- Cools a vacuum pump controller's power semiconductors, with a fan blowing along it.
- Datum (mm): x from the seat plane into the sink, y from the power board's fan end, z from the deck.
- Seat, M3 at z 34: six TO-247 transistors from y 30 to 140 every 22, thermal switch at y 158. M4 at y 136, z 70: rectifier, 28.5 square.
- Power board edge: x 2, z 9.5 to 11.1, y 0 to 176.
- Fan: 76 bore, axis x 25, z 52.
- Deck holes for M4: x 16 and 36, y 20 and 156.
- Top face, z 90: air guide (M3, x 16 and 37, y 149), cable mounts (M3, x 31, y 14 and 60).
- Next board starts at x 52.
- Heat: rectifier 8 A x 1.8 V = 14 W, plus transistors; at most 60 °C in a 40 °C room.
- 400 a year.

Still air won't do: 0.1 m² between the fins x 5 W/m²K x 20 K = 10 W, less than the rectifier alone gives off. With the fan I estimate 25 W/m²K, or 50 W, to be tested.

The section is constant along the airflow, so I extrude it in 6063-T6, saw it to the board's 176 mm, drill, tap and passivate.

- **Fins:** six, 36 mm deep, tapering from 3.6 to 2 mm. The gaps are 8.4 mm at the root and open to one side, so the die needs no core.
- **Base:** 8 mm gives the M4 rectifier screw nearly two diameters of thread. At 12 mm pitch, the fins leave every seat hole midway between two of them.
- **Groove:** 3 mm deep and 14 mm high, it takes the board's edge with 1 mm to spare.
- **Foot:** 6 mm, threaded for screws from below, because the fins block a driver from above.
- **Top:** 3.6 mm, enough for M3 threads. It also closes the uppermost air channel.

The model, in CadQuery:

```python
"""Heat sink. It lies at negative x: the brief's x is -x here, y and z are the same."""

from math import cos, radians, sin
import cadquery as cq

POWER_SIZE = (110, 176)
SINK_L = POWER_SIZE[1]
SINK_W = 44
SINK_H = 90
SINK_BASE = 8
SINK_FOOT = 6
FIN_FIRST, FIN_PITCH, FIN_COUNT, FIN_ROOT, FIN_TIP, SINK_RELIEF = 16, 12, 6, 3.6, 2, (3, 14)
SINK_SCREWS = [(x, y) for x in (-16, -36) for y in (20, SINK_L - 20)]
FET_Y = [30 + 22 * i for i in range(6)]
FET_Z = FIN_FIRST + 1.5 * FIN_PITCH
THERMOSTAT_Y = 158
BRIDGE = (136, FIN_FIRST + 4.5 * FIN_PITCH)
HOOD_SCREWS = [(-16, -27), (-37, -27)]
MOUNT_SCREW = 9
SINK_TIES = [(-SINK_W / 2, y, 180) for y in (14, 60)]


def shifted(origin, points):
    return [(origin[0] + x, origin[1] + y) for x, y in points]


def tie_screws(ties):
    return [(x + MOUNT_SCREW * cos(radians(a)), y + MOUNT_SCREW * sin(radians(a))) for x, y, a in ties]


def sink_section():
    relief_w, relief_h = SINK_RELIEF
    points = [(-relief_w, 0), (-SINK_W, 0), (-SINK_W, SINK_FOOT), (-SINK_BASE, SINK_FOOT)]
    for i in range(FIN_COUNT):
        z = FIN_FIRST + i * FIN_PITCH
        points += [
            (-SINK_BASE, z - FIN_ROOT / 2),
            (-SINK_W, z - FIN_TIP / 2),
            (-SINK_W, z + FIN_TIP / 2),
            (-SINK_BASE, z + FIN_ROOT / 2),
        ]
    points += [
        (-SINK_BASE, SINK_H - FIN_ROOT),
        (-SINK_W, SINK_H - FIN_ROOT),
        (-SINK_W, SINK_H),
        (0, SINK_H),
        (0, relief_h),  # room for the board's edge
        (-relief_w, relief_h),
    ]
    return points


SEAT_HOLES = [((y, FET_Z), 3) for y in FET_Y + [THERMOSTAT_Y]] + [(BRIDGE, 4)]
SINK_TAPS = tie_screws(SINK_TIES) + shifted((0, SINK_L), HOOD_SCREWS)

sink = cq.Workplane("XZ").polyline(sink_section()).close().extrude(-SINK_L).edges("|Y").fillet(0.8)
for place, d in SEAT_HOLES:
    sink = sink.cut(cq.Workplane("YZ").pushPoints([place]).circle(d / 2).extrude(-SINK_BASE))
sink = sink.cut(cq.Workplane("XY").pushPoints(SINK_SCREWS).circle(2).extrude(SINK_FOOT))
sink = sink.cut(
    cq.Workplane("XY", origin=(0, 0, SINK_H)).pushPoints(SINK_TAPS).circle(1.5).extrude(-FIN_ROOT)
)

result = sink
```
